This cover closes the battery bay in the underside of a robotic lawn mower, keeps hose water out and carries the 560 g pack, which is 99 x 41 mm at its foot. Measured from the middle of the bay's mouth, the opening is 103 x 45 mm with 4 mm corners. Round it lies a foam gasket, 115 x 58 mm outside and 4 mm thick, which pushes back with about 100 N in all when squeezed to 2.6 mm. Four bosses with 3.3 mm pilot holes stand at 62 mm to each side and 17 mm fore and aft, and end 2.6 mm below the mouth. Nothing may hang more than 13 mm below the bosses' ends, for ground clearance. The dealer opens it with a screwdriver; 30,000 a year.

The screws sit only at the two ends, 124 mm apart, so the cover must not bow away from the gasket between them. It is moulded in polypropylene with 30% glass, which is stiff and does not mind water.

A flat plate of 138 x 62 x 2.5 mm would bow about 6 mm under 100 N. Four keels along its underside, 2 mm thick and 8 mm high, bring that to about 0.3 mm, against 1.4 mm of squeeze. They reach 10.5 mm below the sealing face, and the screw heads lie between them.

The plate rests on the bosses, so these set the gasket's squeeze, not the fitter's hand. On the inside a 3 mm high frame, 102 x 44 mm, centres the gasket, and three cross ribs of the same height carry the pack. Everything stands square to the plate, so the mould needs no slides. The holes are 4.8 mm for 4.2 mm screws.

The part in CadQuery (millimetres):

```python
"""Battery cover. The sealing face lies on z = 0; the pack stands on the ribs, and the keels hold it flat against the gasket."""

import cadquery as cq

BIG_CLEAR = 4.8
DRAFT = 1.5
ROOT_R = 0.8
SEAT_R = 0.4
BAY_W = 103
BAY_D = 45
BAY_SCREW = (62, 17)
HATCH_W, HATCH_D, HATCH_T, HATCH_RIB, HATCH_KEEL = 138, 62, 2.5, 3, 8


def tapered(w, d, r, z0, z1, draft=DRAFT):
    """The outline at z0, extruded to z1 and narrowing on the way."""
    outline = cq.Sketch().rect(w, d)
    if r:
        outline = outline.vertices().fillet(r)
    height = abs(z1 - z0)
    # drawn overlong and trimmed, so that the end lies exactly on z1
    solid = (
        cq.Workplane("XY")
        .placeSketch(outline)
        .extrude(height + 1, taper=draft)
        .intersect(cq.Workplane("XY").box(2 * w, 2 * d, 2 * height))
    )
    if z1 < z0:
        solid = solid.rotate((0, 0, 0), (1, 0, 0), 180)
    return solid.translate((0, 0, z0))


def within(w, d, z0, z1):
    """Selects the edges centred in a w x d box about the z axis."""
    return cq.selectors.BoxSelector((-w / 2, -d / 2, z0), (w / 2, d / 2, z1))


# plate and locating rim
hatch = (
    tapered(HATCH_W, HATCH_D, 6, 0, -HATCH_T)
    .union(tapered(BAY_W - 1, BAY_D - 1, 3.5, 0, HATCH_RIB))
    .edges(within(BAY_W, BAY_D, -0.1, 0.1))
    .fillet(SEAT_R)
)

# pocket inside the rim, with ribs across it
hatch = hatch.cut(tapered(BAY_W - 5, BAY_D - 5, 1.5, HATCH_RIB, 0))
for x in (-30, 0, 30):
    hatch = hatch.union(tapered(1.6, BAY_D - 3, 0, 0, HATCH_RIB, 0.7).translate((x, 0, 0)))
floor_edges = within(BAY_W - 4, BAY_D - 4, -0.1, 0.1)
rib_end_edges = within(70, BAY_D - 4, 1, 2)
hatch = hatch.edges(floor_edges + rib_end_edges).fillet(ROOT_R)

# keels
for y in (-25, -9, 9, 25):
    hatch = hatch.union(
        tapered(HATCH_W - 10, 2, 0, 1 - HATCH_T, -HATCH_T - HATCH_KEEL, 0.7).translate((0, y, 0))
    )
hatch = hatch.edges(within(HATCH_W - 6, HATCH_D - 8, -HATCH_T - 0.1, -HATCH_T + 0.1)).fillet(ROOT_R)

# screw holes
hatch = hatch.cut(
    cq.Workplane("XY")
    .rarray(2 * BAY_SCREW[0], 2 * BAY_SCREW[1], 2, 2)
    .circle(BIG_CLEAR / 2)
    .extrude(2 * HATCH_T, both=True)
)

result = hatch
```
